The rotor of a peristaltic pump head needs its shaft. The datum is the middle of the rotor; the drive is at the rear.

1. Two flanges, 18 mm bore and 3.04 mm thick, sit with their inner faces 17.1 mm from the datum and must not slip at 1.5 N m. The second has to be turned to find three roller pins before it is pressed home.
2. Two bearings, 15 mm bore and 7 mm wide, start 24 mm from the datum.
3. The rear end is 12 mm across over its last 12.3 mm, ends 44.55 mm from the datum, and has a tang 3.4 mm thick and 6.5 mm long.
4. The front end stays within 33 mm and must be able to take a like tang of a second head.
5. A split tube wets it; it is wiped with ethanol.

2,000 a year.

Wet service and many diameters point to stainless 303, which turns well; the tang and the front slot are milled afterwards.

The middle is 21 mm thick and 34.2 mm long, so its ends are the shoulders that set the flanges' distance. The flange seats are 18.04 mm, knurled, for a press fit that holds the torque. Outside each lies a 17.6 mm length on which a flange turns freely until it has found the pins; its end is also the bearing's shoulder. Small reliefs at the shoulders let flanges and bearings seat fully.

The tang is the thinnest section. At 1.5 N m its shear stress is about 40 MPa, which the steel carries easily. The front slot is 5 mm wide and 7 mm deep, so a second head's tang enters loosely, with some play on reversal.

CAD program (CadQuery, mm):

```python
"""Rotor shaft."""

import cadquery as cq

SIDES = (-1, 1)
ROLLER_L = 33
MAIN_BEARING = (15, 19.2, 28, 7)
RELIEF = (0.6, 0.4)
FLANGE_FIT = 0.04
BEARING_FIT = 0.01
FLANGE_T = 3.04
FLANGE_BORE = 18
FLANGE_PILOT = 17.6
FLANGE_Z = ROLLER_L / 2 + 0.6
SHAFT_D = 21
BEARING_Z = 24
SHAFT_END = 32.25
STACK_SLOT = (5, 7)
STUB_D, STUB_L, TANG_T, TANG_L = 12, 12.3, 3.4, 6.5  # the rear end and its tang, which the drive turns


def make_ring(bore, outside, width, z):
    return cq.Workplane("XY", origin=(0, 0, z)).circle(outside / 2).circle(bore / 2).extrude(width)


def make_journal(diameter, length):
    return cq.Workplane("XY").cylinder(length, diameter / 2).faces("|Z").edges().chamfer(0.3)


stub = cq.Workplane("XY").circle(STUB_D / 2).extrude(-SHAFT_END - STUB_L).faces("<Z").edges().chamfer(0.3)

shaft = (
    make_journal(SHAFT_D, 2 * FLANGE_Z)
    .union(make_journal(FLANGE_PILOT, 2 * BEARING_Z))  # a flange turns freely here until it has found the roller pins
    .union(make_journal(MAIN_BEARING[0] + BEARING_FIT, 2 * SHAFT_END))
    .union(stub)
    .union(
        cq.Workplane("XY").cylinder(2 * (FLANGE_Z + FLANGE_T), (FLANGE_BORE + FLANGE_FIT) / 2)
    )  # knurled seats, drawn plain
)

for d, z in ((FLANGE_BORE, FLANGE_Z), (MAIN_BEARING[0], BEARING_Z)):  # reliefs at the shoulders
    for bottom in (z, -z - RELIEF[0]):
        shaft = shaft.cut(make_ring(d - RELIEF[1], d + 1, RELIEF[0], bottom))

# for the tang of a second head
shaft = (
    shaft.copyWorkplane(cq.Workplane("XY", origin=(0, 0, SHAFT_END)))
    .rect(SHAFT_D, STACK_SLOT[0])
    .cutBlind(-STACK_SLOT[1])
)

shaft = (
    shaft.copyWorkplane(cq.Workplane("XY", origin=(0, 0, -SHAFT_END - STUB_L)))
    .pushPoints([(0, s * (TANG_T + STUB_D) / 2) for s in SIDES])
    .rect(STUB_D, STUB_D)
    .cutBlind(TANG_L)
)

result = shaft
```
